Design the rear and middle cover of a small quadcopter, 100,000 a year. Datum: floor under the body's middle, x right, y to the nose, z up, in mm.

- The lower body's rim is at z 30.2. From y -32.3 forward to the ledge it is a wall between x ±16.95 and ±18. The tail ends at y -62. It is 51 wide at z 19.8, under the arms, and 44 at the rim behind them.
- A tail light's board, 27 wide, stands on edge inside the tail, from y -58.2 to -59 and up to z 30. The cover keeps it from rising.
- A ledge with its top at z 31.4 carries the cover from y -8.8 forward. It has 1.6 screw holes at (±12.2, 16) and (±14.9, -4.5), for 1.4 x 5 screws from below.
- Ahead of y 23.5 a raised panel lies under the cover, at z = 37.4 - x²/180 - y²/1200, with 2.0 holes at (±8.3, 38). A trim stands close beside the cover, with its inner edges from (±15.6, 9) to (±13.1, 25.7).
- Rear arms turn about (±20, -41), between z 19.9 and 30.1, in bores of 4.4 below z 25 and 4.5 above. Lower half-posts end at z 22.4, and 1.7 screws reach z 27.8 from below. A sprung ball presses each arm's root up against the cover with 10 to 14 N. The arms fold 95° toward the nose; their rotors' caps, 15.2 across and up to z 32, then stand at (±26.3, -4.5).
- A power switch has its stem's top at (0, 13.2, 31.2) and 0.2 travel. A finger works it through the cover.

Propellers pass above z 39. An arm may be knocked with 12 N at its rotor, 37 from its hinge.

The cover must close the body, carry the upper halves of two hinge posts and work a switch. One ABS moulding does all three, with 1.1 mm walls and 2° of draft on the skin. Its back is curved both ways and peaks at z 38.5, under the propellers.

A separate button would be one more piece to fit, so I cut a 0.8 mm slit round a tongue of the back. The tongue is rooted at y 20.2 and thinned to 0.9 mm at its neck. A plunger under it stands 0.25 mm above the switch. The full 0.45 mm of travel over 7.6 mm strains the ABS by about 1%.

The hinge posts reach down to the lower halves and hold the pilot holes for their screws. Ribs beside them bear on the arm roots. Four bosses take the ledge screws, two 1.8 mm pegs find the panel, and tabs inside the rim find the lower body's wall.

The model, in build123d:

```python
"""Top shell."""

import math
from functools import cache
from build123d import *

WALL = 1.1
INSIDE_R = 0.4
DRAFT, SKIN_DRAFT, RIB_DRAFT = 1, 2, 0.6
BELLY = 5.8
RIM = 30.2
LEDGE = 31.4
CROWN = 38.5
CROWN_ACROSS, CROWN_ALONG = 90, 600  # radii of the back
WAIST = 18.2
HINGE_SCREW = (1.7, 10, 1.35, 1.9)
BODY_SCREW = (1.4, 5, 1.1, 1.6)
BOSS_D = 3.2
SHELL = [(5.6, 39.2, 1.5), (8.6, 44.8, 0.9), (10.4, 44.2, 0.9), (18, -9, 1), (25.5, -19.3, 2), (25.5, -59.7, 2), (0, -63.3, 75)]
FACETS = [(24, 60, 0), (24, -46.8, 20), (18.2, -58.4, 10), (5, -70.4, 0)]
FACET_SLOPE, SHELL_EDGE = 18, 0.5
BUTTON_Y, BUTTON_R, BUTTON_SLIT, BUTTON_NECK, BUTTON_ROOT, BUTTON_DISH = 14.6, 3.3, 0.8, 4.5, 20.2, 2.7
BUTTON_THIN, PLUNGER_Y, PLUNGER_D, BUTTON_GAP = 0.9, 12.6, 1.8, 0.25
SHELL_SCREWS = [(12.2, 16), (14.9, -4.5)]
SHELL_PEG = (8.3, 38)
PEG_D = 1.8
SEAM_GAP = 0.1
PANEL_BACK = 23.5
LEDGE_END = -8.8
RIM_WALL = 1.25
LIP_X = WAIST - RIM_WALL - 0.1
SIDES = (1, -1)
HINGE = {"front": (24, 46.2), "rear": (20, -41)}
POST_D = 4.2
POST_TOP = 22.4
COLLAR = (6.5, 1.2)
WALL_END = {"front": 37.5, "rear": -32.5}
LIGHT_FLANGE = (22, 7, 1)
LIGHT_SEAT = 59.95
LIGHT_FACE = 61.8
PCB = 0.8
LIGHT_BACK = LIGHT_SEAT - LIGHT_FLANGE[2] - PCB
FLIGHT_Z = 23.4
SWITCH_H = 7


def tan(degrees):
    return math.tan(math.radians(degrees))


def flipped(corners, x=1, y=1):
    return [(x * c[0], y * c[1], *c[2:]) for c in corners]


def both(half):
    """The whole outline from its right half."""
    return half + flipped([c for c in half[::-1] if c[0]], -1)


def pairs(*places):
    return [(side * x, y) for x, y in places for side in SIDES]


def box(x0, x1, y0, y1, r=0):
    return [(x0, y0, r), (x1, y0, r), (x1, y1, r), (x0, y1, r)]


def centred(w, h, r=0, at=(0, 0)):
    return box(at[0] - w / 2, at[0] + w / 2, at[1] - h / 2, at[1] + h / 2, r)


def turns(corners):
    """Each corner with its radius and the directions of the sides that come and go."""
    points = [Vector(c[0], c[1]) for c in corners]
    return [(b, c[2], (b - a).normalized(), (d - b).normalized()) for a, b, d, c in zip(points[-1:] + points, points, points[1:] + points[:1], corners)]


def inset(corners, by):
    """The outline moved inward."""
    hand = math.copysign(1, sum(a[0] * b[1] - a[1] * b[0] for a, b in zip(corners, corners[1:] + corners[:1])))
    moved = []
    for point, r, come, go in turns(corners):
        point += Vector(0, 0, hand).cross(come + go) * by / (1 + come.dot(go))
        moved.append((point.X, point.Y, r and max(r - by * math.copysign(1, hand * come.cross(go).Z), 0.15)))
    return moved


def outline(corners, plane=Plane.XY):
    """A sketch of straight sides and rounded corners."""
    runs = []
    for point, r, come, go in turns(corners):
        half = math.acos(come.dot(go)) / 2
        runs.append((point - come * r * math.tan(half), point + (go - come).normalized() * r * (1 / math.cos(half) - 1), point + go * r * math.tan(half)))
    with BuildSketch(plane) as sketch:
        with BuildLine():
            for (start, middle, end), after in zip(runs, runs[1:] + runs[:1]):
                if start != end:
                    ThreePointArc(start, middle, end)
                Line(end, after[0])
        make_face()
    return sketch.sketch


def prism(corners, z0, z1, draft=DRAFT, mode=Mode.ADD, plane=Plane.XY):
    """A drafted pad or pocket: the outline lies at z0 and narrows toward z1."""
    loft([outline(corners, plane.offset(z0)), outline(inset(corners, abs(z1 - z0) * tan(draft)), plane.offset(z1))], ruled=True, mode=mode)


def boss(places, d, z0, z1, draft=RIB_DRAFT, mode=Mode.ADD):
    """Drafted bosses or cored holes: d across at z0, narrowing toward z1."""
    radii = (d / 2, d / 2 - abs(z1 - z0) * tan(draft))[::1 if z1 > z0 else -1]
    with Locations(*[(x, y, (z0 + z1) / 2) for x, y in places]):
        if draft:
            Cone(*radii, abs(z1 - z0), mode=mode)
        else:
            Cylinder(d / 2, abs(z1 - z0), mode=mode)


def hole(places, d, z0, z1, draft=0):
    boss(places, d, z0, z1, draft, Mode.SUBTRACT)


def pocket(corners, z0, z1, draft=DRAFT, plane=Plane.XY):
    prism(corners, z0, z1, draft, Mode.SUBTRACT, plane)


def crown_z(x, y):
    return CROWN - x * x / (2 * CROWN_ACROSS) - y * y / (2 * CROWN_ALONG)


@cache
def under_crown(depth):
    """All that lies more than depth under the doubly curved back."""
    x, y = 34, 72
    bow = lambda k, half, radius: (-1 if k else 1) * half * half / (2 * radius)
    back = Face.make_bezier_surface([[(i * x, k * y, CROWN - depth + bow(i, x, CROWN_ACROSS) + bow(k, y, CROWN_ALONG)) for k in (-1, 0, 1)] for i in (-1, 0, 1)])
    with BuildPart() as part:
        extrude(back, RIM - BELLY, dir=(0, 0, -1))
    return part.part


def crown_edges(part):
    return max(part.faces(), key=lambda f: f.area * f.normal_at().Z).outer_wire().edges()


def shell_plan(wall, z0=RIM):
    prism(inset(both(SHELL[2:] if wall else SHELL), wall - (RIM - z0) * tan(SKIN_DRAFT)), z0, CROWN + 1, SKIN_DRAFT)


def shell_facets(wall, z0=RIM):
    prism(inset(both(FACETS), wall - (RIM - z0) * tan(FACET_SLOPE)), z0, CROWN + 2, FACET_SLOPE, Mode.INTERSECT)


def button_slit():
    with BuildSketch(Plane.XY.offset(CROWN - 3)) as sketch:
        neck = BUTTON_ROOT - BUTTON_Y - BUTTON_SLIT / 2
        for grow, mode in ((BUTTON_SLIT, Mode.ADD), (0, Mode.SUBTRACT)):
            with Locations((0, BUTTON_Y)):
                Circle(BUTTON_R + grow, mode=mode)
                Rectangle(BUTTON_NECK + 2 * grow, neck, align=(Align.CENTER, Align.MIN), mode=mode)
        with Locations(*pairs(((BUTTON_NECK + BUTTON_SLIT) / 2, BUTTON_Y + neck))):
            Circle(BUTTON_SLIT / 2)
    return sketch.sketch


PLUNGER_Z = FLIGHT_Z + PCB + SWITCH_H + BUTTON_GAP


def hinge_posts(end, hole_top):
    """The upper halves of two hinge posts, with their pilot holes."""
    boss(pairs(HINGE[end]), POST_D + 0.1, RIM, POST_TOP + 0.4, RIB_DRAFT)
    boss(pairs(HINGE[end]), POST_D - 0.06, POST_TOP + 0.4, POST_TOP, 35)
    hole(pairs(HINGE[end]), HINGE_SCREW[2] + 0.06, POST_TOP, hole_top, RIB_DRAFT)


with BuildPart() as room:
    shell_plan(WALL, RIM - 0.5)
    shell_facets(WALL, RIM - 0.5)
    prism(centred(40, 30, at=(0, PANEL_BACK - SEAM_GAP + 15)), RIM - 0.5, CROWN + 1, 0)  # the spine lies on the nose panel
    add(under_crown(WALL), mode=Mode.INTERSECT)
    fillet(crown_edges(room), INSIDE_R)
    for side in SIDES:  # inner skirts on the lower body's rim, and ribs over the tail light
        pocket(flipped(box(LIP_X - 0.2, WAIST - 0.3, WALL_END["rear"] - 1, LEDGE_END + 0.2), side), CROWN, RIM, RIB_DRAFT)
        pocket(flipped(box(7, 8, -LIGHT_FACE - 1, 1.5 - LIGHT_BACK), side), CROWN, RIM, RIB_DRAFT)
    hole(pairs(HINGE["rear"]), POST_D + 0.2, CROWN, RIM, RIB_DRAFT)  # the rear posts, with ribs that their arms bear on
    for place in pairs(HINGE["rear"]):
        pocket(centred(WALL, COLLAR[0] + 2, at=place), CROWN, RIM, RIB_DRAFT)
    hole(pairs(*SHELL_SCREWS), BOSS_D + 0.2, CROWN, LEDGE, RIB_DRAFT)
with BuildPart() as thin:  # the button's tongue is thinner than the wall
    prism(centred(BUTTON_NECK + BUTTON_SLIT, BUTTON_ROOT - BUTTON_Y - 1.5, at=(0, (BUTTON_ROOT + BUTTON_Y + 1.5) / 2)), LEDGE, CROWN, 0)
    add(under_crown(BUTTON_THIN), mode=Mode.INTERSECT)
with BuildPart() as part:
    shell_plan(0)
    add(under_crown(0), mode=Mode.INTERSECT)
    fillet(crown_edges(part), SHELL_EDGE)
    shell_facets(0)
    add(room.part, mode=Mode.SUBTRACT)
    pocket(box(-20, 20, LEDGE_END - SEAM_GAP, 30), RIM - 1, LEDGE, 0)  # seat on the ledge
    add(thin.part, mode=Mode.SUBTRACT)
    extrude(button_slit(), 4, mode=Mode.SUBTRACT)
    hole([(0, BUTTON_Y)], 2 * BUTTON_DISH + 1, CROWN + 0.15, crown_z(0, BUTTON_Y) - 0.2, 45)
    boss([(0, PLUNGER_Y)], PLUNGER_D + 0.2, crown_z(0, PLUNGER_Y) - 0.7, PLUNGER_Z, DRAFT)
    peg_root = crown_z(*SHELL_PEG) - WALL
    boss(pairs(SHELL_PEG), PEG_D, peg_root + 0.4, peg_root - 2, 0)
    hinge_posts("rear", crown_z(*HINGE["rear"]) - WALL - 0.3)
    for x, y in SHELL_SCREWS:
        hole(pairs((x, y)), BODY_SCREW[2], LEDGE, crown_z(x, y) - WALL - 0.2, RIB_DRAFT)
    for side in SIDES:  # tabs that find the lower body's wall
        prism(flipped(box(LIP_X - WALL, LIP_X, -31, -27), side), crown_z(WAIST, 29) - 0.6, RIM - 1.2, RIB_DRAFT)

result = part.part
```
